This block carries the folding nose or tail arm of a spraying multicopter at the end of its hub. Datum: where the arm's axis meets the mounting face; x outward, z up.

- The arm's axis rises 8° outward, and the face is square to it.
- The arm's hinge has a 60 mm flange, a 25 mm cable bore, four M5 threads on a 40 mm circle at 45°, and two 4 mm dowels on the upright centreline, 18 mm above and 22 mm below the axis.
- Hub plates lie at z = 22.5 and −37.5. Each has M4 clearance holes at x = −30 and −11, y = ±28. The lower one also takes 4 mm dowels at x = −20.5, y = ±28.
- A cable plug 21 mm wide reaches to x = −38 on the centreline, and a board begins at x = −46.
- Load: 245 N upward, 547 mm out along the arm.
- Quantity: 1,200 a year.

The load puts 245 N × 0.547 m = 134 N m on the face, and the plug needs open space right behind it. A channel answers both: a 12 mm web, 68 mm wide, takes the hinge, and two 12 mm legs reach 42 mm back between the hub plates.

The legs stand 44 mm apart. The M5 heads behind the web reach 18.4 mm from the centre, so they clear the legs by 3.6 mm, and the plug passes between.

All of this is one constant section, so I extrude it in 6061-T6. Sawing the bar 8° off square, 60 mm high, gives level top and bottom faces and a mounting face that already leans with the arm. No face needs milling.

M4 threads go into the legs from above and below. The dowel holes are reamed, so the arm's direction does not depend on screw clearance.

The part in build123d (millimetres):

```python
"""End block. The brief's datum lies at (350, 0, 583.5) here; the axes point the same way."""

from collections import defaultdict, namedtuple
from math import cos, radians, sin
from build123d import *

END_ROOT = (350, 583.5)
END_RISE = 8
ROOT_PCD = 40
ROOT_DOWELS = (22, -18)
CABLE_BORE = 25
HUB_Z = 546
HUB_H = 60
HUB_TOP = HUB_Z + HUB_H
BLOCK_WALL = 12
DOWEL_D = 4
DOWEL_LENGTH = 10
END_DOWELS = [(329.5, y) for y in (-28, 28)]
END_SCREWS = [(x, y) for x in (320, 339) for y in (-28, 28)]
PITCH = {3: 0.5, 4: 0.7, 5: 0.8, 6: 1, 8: 1}
CLEAR = {3: 3.4, 4: 4.5, 5: 5.5, 6: 6.6, 8: 9}
UP = (0, 0, 1)
DOWN = (0, 0, -1)
BACK = (-1, 0, 0)
ON_FLOOR = (Align.CENTER, Align.CENTER, Align.MIN)
Bore = namedtuple("Bore", "at along d depth thread sink", defaults=(0, 0))


def tapped(at, along, size, length):
    """A thread of that length; the core hole goes three pitches further."""
    return Bore(at, along, size, length + 3 * PITCH[size], length)


def dowel_hole(at, along, d, depth):
    """Reamed H7, with a lead-in."""
    return Bore(at, along, d, depth, sink=d + 0.8)


def drill(holes):
    sizes, sinks = defaultdict(list), defaultdict(list)
    for hole in holes:
        mouth = Plane(hole.at, z_dir=hole.along)
        sizes[hole.d, hole.thread or hole.depth].append(mouth)
        if hole.thread:
            sizes[hole.d - PITCH[hole.d], hole.depth].append(mouth)
        if hole.sink:
            sinks[hole.sink, hole.d - 0.2].append(mouth)
    for (d, depth), mouths in sizes.items():
        with Locations(*mouths):
            Cylinder(d / 2, depth, align=ON_FLOOR, mode=Mode.SUBTRACT)
    for (wide, narrow), mouths in sinks.items():
        with Locations(*mouths):
            Cone(wide / 2, narrow / 2, (wide - narrow) / 2, align=ON_FLOOR, mode=Mode.SUBTRACT)


def block(x, y, z, mode=Mode.ADD):
    """A box between two values on each axis."""
    with Locations((sum(x) / 2, sum(y) / 2, sum(z) / 2)):
        return Box(abs(x[1] - x[0]), abs(y[1] - y[0]), abs(z[1] - z[0]), mode=mode)


def outline(points, radius=0):
    """A polygon with rounded corners; a third number gives a corner its own radius."""
    area = sum(a[0] * b[1] - b[0] * a[1] for a, b in zip(points, [*points[1:], points[0]]))
    with BuildSketch() as shape:
        Polygon(*[p[:2] for p in (points if area > 0 else points[::-1])], align=None)
        for x, y, *own in points:
            if r := (own or [radius])[0]:
                fillet(shape.vertices().sort_by_distance((x, y, 0))[0], r)
    return shape.sketch


def both_sides(points):
    """Half an outline, completed across the x axis."""
    return [*points, *[(x, -y, *r) for x, y, *r in points[::-1]]]


def end_arm_frame(sx=1):
    return Rot(0, 0, 90 - 90 * sx) * Pos(END_ROOT[0], 0, END_ROOT[1]) * Rot(0, -END_RISE, 0)


END_ROLL = Rot(-90, 0, 0)  # nose and tail fold down


def spot(frame, *point):
    return (frame * Pos(*point)).position


def heading(frame, way):
    return spot(frame, *way) - frame.position


ROOT_SCREWS = [(ROOT_PCD / 2 * cos(radians(a)), ROOT_PCD / 2 * sin(radians(a))) for a in (45, 135, 225, 315)]


def root_seat_holes(hinge):
    inward = heading(hinge, BACK)
    return [Bore(hinge.position, inward, CABLE_BORE, BLOCK_WALL + 0.5, sink=CABLE_BORE + 2),
            *[Bore(spot(hinge, 0, y, z), inward, CLEAR[5], BLOCK_WALL + 0.5) for y, z in ROOT_SCREWS],
            *[dowel_hole(spot(hinge, 0, y, 0), inward, DOWEL_D, 7) for y in ROOT_DOWELS]]


def floor_dowel_hole(x, y, z, along):
    return dowel_hole((x, y, z), along, DOWEL_D, DOWEL_LENGTH + 0.5)


def end_block_section():
    """Seen along the extruded bar; x = 0 is the face that carries the hinge."""
    return outline(both_sides([(0, 34), (-42, 34, 4), (-42, 22, 4), (-BLOCK_WALL, 22)]), 1)


def end_block_holes():
    holes = root_seat_holes(end_arm_frame() * END_ROLL)
    for z, along in ((HUB_TOP, DOWN), (HUB_Z, UP)):
        holes += [tapped((x, y, z), along, 4, 11) for x, y in END_SCREWS]
    return holes + [floor_dowel_hole(x, y, HUB_Z, UP) for x, y in END_DOWELS]


with BuildPart() as part:
    extrude(end_arm_frame() * end_block_section(), HUB_H, both=True)
    block((0, 400), (-50, 50), (HUB_Z, HUB_TOP), Mode.INTERSECT)
    drill(end_block_holes())

result = part.part
```
